- Removable floor of a small rover. It carries the electronics, and a door with a 180 g battery. 100 a year.
- Datum: rover's middle; x forward, y left, mm. Underside 30.5 above the ground.
- Tub: walls at y ±70. At both ends, slopes start at x ±94.25 and lean out 40° from vertical, with a recess 2 deep and 9.8 long; screws 4.8 up the slope at y 0, ±54. Inside, the sills reach in over the plate to x ±87.2, 3.3 above its underside.
- Controller screws (x, y): (-53.5, 52), (-48.4, 0), (-20.4, 0), (-53.5, -30.5). Motor driver: 37 x 37 pattern about (29.5, 43). Regulator: 22 x 53 about (71, 20). Radio, taped: 26 x 19 at (32, -21.5).
- Driver and regulator need air from below; solder joints need room under the screwed boards.
- Battery comes through from below: x -59.5 to 78, y -38.5 to the right wall. Door screws at x -64 and 82.5, y -54.25, opened at every charge.
- Battery sockets with their plugs in, 8.2 x 24 and 5.8 x 14, at (62, -36) and (72, -38).
- Battery protection board, 54 x 18, taped, on edge between battery and boards, x 1 to 55.

A flat tray with everything on its upper side suits printing: PLA, underside on the bed, no support. The floor is 3 mm thick. Its ends turn up the slopes as 2 mm lips, so the screws go into the tub's sills from outside and their heads stay above the plate's underside.

Boards stand on 6.5 mm bosses, 4 mm high, which clears their solder joints. The 2.5 mm pilots run through boss and floor, 7 mm in all. The door's screws are undone at every charge and would soon wear a printed thread, so those two bosses have 4 mm holes for brass inserts.

The battery opening runs out through the plate's right edge, and the tub's wall closes it; a strip there would cost battery width. A guard 20 mm high keeps the pack off the boards, and the protection board is taped to it. Beside it a block takes both battery sockets. Its grooves are open at both ends, so the sockets are glued in; otherwise the plugs would push them out. Nine slots, 3 mm wide, lie under the driver and the regulator.

The model, in CadQuery:

```python
"""Belly plate. The tray of the electrics; its two lips lie in the lower bevels."""

import math
import cadquery as cq

SIDES = (-1, 1)  # rear and front along x, right and left along y
M3_PILOT, M3_CLEAR = 2.5, 3.3
RUN_GAP = 0.3
EASE = 0.3
PUSH_FIT = 0.1
INSERT_D = 4
WHEEL_R = 55
NOSE_X = 106
HALF_W = 75
BELLY_Z = 30.5
NOSE_HALF_H, BEVEL = 10.5, 40  # the upright band of nose and tail; the bevels' lean in degrees
WALL = 5
FLOOR = 3
LIP = 2
LIP_L = 9.5
BELLY_SCREW_Y, BELLY_SCREW_UP = (-54, 0, 54), 4.8
TRAY_Z = BELLY_Z + FLOOR
BOSS_H = 4
BOSS_D = 6.5
BOARD_Z = TRAY_Z + BOSS_H
BAY_X, BAY_Y, GUARD = (-59.5, 78), -38.5, (2, 20)  # the opening reaches from BAY_Y to the right wall; a wall guards the boards
BATTERY_AT = (-1, (BAY_Y - HALF_W + WALL) / 2)
DOOR_BOSS_D = 9
DOOR_SCREWS = [(x + s * DOOR_BOSS_D / 2, BATTERY_AT[1]) for x, s in zip(BAY_X, SIDES)]
XT60 = (8.2, 24, 15.6)
XT60_AT = (62, -36)
BALANCE, BALANCE_AT = (5.8, 14, 12.4), (72, -38)
SOCKET_BLOCK, SOCKET_FLOOR = (22, 10, 14), 2
MEGA_AT = (-56, 66)
MEGA_HOLES, SHIELD_HOLES = [(13.97, 2.54), (66.04, 7.62)], [(66.04, 35.56), (96.52, 2.54)]
BRIDGE_AT = (29.5, 43)
BRIDGE_HOLES = [(a * 18.5, b * 18.5) for a in SIDES for b in SIDES]
REGULATOR_AT = (71, 20)
REGULATOR_HOLES = [(a * 11, b * 26.5) for a in SIDES for b in SIDES]
VENT_W, VENT_PITCH, VENTS = 3, 6, [(BRIDGE_AT, 5, 40), (REGULATOR_AT, 4, 42)]  # place, count and length
RADIO = (19, 26)
RADIO_AT = (32, -21.5)


def turned(point, degrees, about=(0, 0)):
    c, s = math.cos(math.radians(degrees)), math.sin(math.radians(degrees))
    return (about[0] + point[0] * c - point[1] * s, about[1] + point[0] * s + point[1] * c)


def on_bevel(up, inward=0):
    """x and z of a point on the nose's lower bevel: so far up from the belly, so far under the skin."""
    corner = (NOSE_X - (WHEEL_R - NOSE_HALF_H - BELLY_Z) * math.tan(math.radians(BEVEL)), BELLY_Z)
    return turned((up, inward), 90 - BEVEL, corner)


BELLY_SCREWS = [cq.Plane(origin=(e * on_bevel(BELLY_SCREW_UP)[0], y, on_bevel(BELLY_SCREW_UP)[1]), xDir=(0, 1, 0),
                         normal=(e * math.cos(math.radians(BEVEL)), 0, -math.sin(math.radians(BEVEL)))) for e in SIDES for y in BELLY_SCREW_Y]
BOARD_HOLES = [turned(hole, turn, at) for at, turn, holes in ((MEGA_AT, -90, MEGA_HOLES), (BRIDGE_AT, 0, BRIDGE_HOLES), (REGULATOR_AT, 0, REGULATOR_HOLES),
                                                              (MEGA_AT, -90, SHIELD_HOLES)) for hole in holes]

rise = (TRAY_Z - on_bevel(0, LIP)[1]) / math.cos(math.radians(BEVEL))
front = [on_bevel(0), on_bevel(LIP_L), on_bevel(LIP_L, LIP), on_bevel(rise, LIP)]
plate = (
    cq.Workplane("XZ")
    .polyline(front + [(-x, z) for x, z in reversed(front)])
    .close()
    .extrude(HALF_W - WALL - RUN_GAP, both=True)
)

tray = cq.Workplane("XY", origin=(0, 0, TRAY_Z))
plate = (
    plate
    .union(tray.pushPoints(BOARD_HOLES).circle(BOSS_D / 2).extrude(BOSS_H))
    .union(tray.center(*RADIO_AT).rect(RADIO[1], RADIO[0]).extrude(BOSS_H))
    .union(tray.pushPoints(DOOR_SCREWS).circle(DOOR_BOSS_D / 2 - 0.1).extrude(BOSS_H))
)

# guard between battery and boards
plate = plate.union(
    cq.Workplane("XY", origin=(BAY_X[0], BAY_Y, TRAY_Z))
    .box(BAY_X[1] - BAY_X[0] - SOCKET_BLOCK[0], *GUARD, centered=False)
)
# block for the battery's two sockets
plate = plate.union(
    cq.Workplane("XY", origin=(BAY_X[1] - SOCKET_BLOCK[0], BAY_Y, TRAY_Z))
    .box(*SOCKET_BLOCK, centered=False)
)
for (width, length, height), place in ((XT60, XT60_AT), (BALANCE, BALANCE_AT)):
    plate = plate.cut(
        cq.Workplane("XY", origin=(*place, TRAY_Z + SOCKET_FLOOR))
        .box(width + 2 * PUSH_FIT, length + 2 * SOCKET_BLOCK[1], height, centered=(True, True, False))
    )
# the battery's opening
plate = plate.cut(
    cq.Workplane("XY", origin=(BAY_X[0], BAY_Y - HALF_W, BELLY_Z))
    .box(BAY_X[1] - BAY_X[0], HALF_W, FLOOR, centered=False)
)

# air comes in under the heat sinks
for place, count, length in VENTS:
    plate = plate.cut(
        cq.Workplane("XY", origin=(*place, TRAY_Z))
        .rarray(VENT_PITCH, 1, count, 1)
        .slot2D(length, VENT_W, 90)
        .extrude(-FLOOR)
    )

plate = plate.cut(
    cq.Workplane("XY", origin=(0, 0, BOARD_Z))
    .pushPoints(BOARD_HOLES)
    .circle(M3_PILOT / 2)
    .extrude(-(BOSS_H + FLOOR))
)
# seen from below, y is flipped
plate = (
    plate.faces("<Z")
    .workplane(origin=(0, 0, BELLY_Z))
    .pushPoints([(x, -y) for x, y in DOOR_SCREWS])
    .cskHole(INSERT_D, INSERT_D + 2 * EASE, 90)
)
for screw in BELLY_SCREWS:
    plate = plate.cut(cq.Workplane(screw).circle((M3_CLEAR + 0.2) / 2).extrude(-(LIP + 0.2)))

result = plate
```
